- First gear on the servomotor that swivels a robot.
- Motor shaft: 19 mm, with a 6 mm key and an M6 thread in its end. It projects 22 mm past a 23 mm collar; the collar's face is the datum.
- Drives a gear of module 1.5 with 92 teeth, 90 mm away, whose teeth lie 14 to 29 mm from the datum.
- Free space: 50 mm across and 34 mm deep from the datum, open toward the gear.
- 3.2 N·m continuous, 9.6 N·m peak, reversing, up to 4,630 rpm in grease.
- Needed: 3,000 a year.

The gear's teeth begin 14 mm from the collar and end beyond the shaft, so the pinion has to overhang it. I make it 31 mm long: a plain 32 mm hub against the collar, then 19 mm of teeth, which overlap the gear by 2 mm at each side.

A 26 mm recess, 8.5 mm deep, takes the end screw and its washer inside the teeth. The 19 mm bore is half a millimetre longer than the shaft, so the screw clamps the pinion and doesn't bottom. Over the recess 6 mm of steel remains under the roots.

The centres give 28 teeth. Peak force is 9.6/0.021 = 460 N, about 58 MPa at the root. Speed and reversals make wear the issue, so it is 16MnCr5, turned, broached, hobbed and carburised, with the bore ground last.

The model, in CadQuery:

```python
"""Swivel pinion. z = 0 is its free end, at the teeth; the face against the motor's collar, the datum, is at z = 31."""

import math
import cadquery as cq

KEY = {19: (6, 2.8)}  # DIN 6885: width, depth in the hub


def polar(r, angle):
    return r * math.cos(math.radians(angle)), r * math.sin(math.radians(angle))


def cut_teeth(body, module, teeth, z0, z1, backlash=0.08):
    """Involute teeth, 20 degrees, with a tooth on +x."""
    pitch_r = module * teeth / 2
    base_r, root_r, top_r = pitch_r * math.cos(math.radians(20)), pitch_r - 1.25 * module, pitch_r + 1.1 * module
    middle_r = (base_r + top_r) / 2

    def involute(r):
        a = math.acos(min(base_r / r, 1))
        return math.tan(a) - a

    def half(r):
        return math.degrees((math.pi * module / 2 + backlash) / (2 * pitch_r) - involute(pitch_r) + involute(r))

    gap = (
        cq.Workplane("XY", origin=(0, 0, z0))
        .moveTo(*polar(root_r, -half(root_r)))
        .lineTo(*polar(base_r, -half(base_r)))
        .threePointArc(polar(middle_r, -half(middle_r)), polar(top_r, -half(top_r)))
        .threePointArc((top_r, 0), polar(top_r, half(top_r)))
        .threePointArc(polar(middle_r, half(middle_r)), polar(base_r, half(base_r)))
        .lineTo(*polar(root_r, half(root_r)))
        .threePointArc((root_r, 0), polar(root_r, -half(root_r)))
        .close()
        .extrude(z1 - z0)
        .val()
    )
    gaps = (
        cq.Workplane("XY")
        .polarArray(0, 180 / teeth, 360, teeth)
        .eachpoint(lambda loc: gap.moved(loc))
    )
    return body.cut(gaps)


SHAFT = 19
LENGTH = 31
LEAD = 0.5

outside = [
    (45 / 2 - LEAD, 0),
    (45 / 2, LEAD),
    (45 / 2, 19 - LEAD),
    (45 / 2 - LEAD, 19),
    (32 / 2, 19),
    (32 / 2, LENGTH - LEAD),
    (32 / 2 - LEAD, LENGTH),
]
inside = [
    (26 / 2 + LEAD, 0),
    (26 / 2, LEAD),
    (26 / 2, 8.5),
    (SHAFT / 2 + LEAD, 8.5),
    (SHAFT / 2, 8.5 + LEAD),
    (SHAFT / 2, LENGTH - LEAD),
    (SHAFT / 2 + LEAD, LENGTH),
]

pinion = (
    cq.Workplane("XZ")
    .polyline(outside + inside[::-1])
    .close()
    .revolve(360, (0, 0, 0), (0, 1, 0))
)

key_width, key_depth = KEY[SHAFT]
keyway = cq.Workplane("XY").box(SHAFT / 2 + key_depth, key_width, LENGTH, centered=(False, True, False))
pinion = pinion.cut(keyway)

result = cut_teeth(pinion, module=1.5, teeth=28, z0=0, z1=19)
```
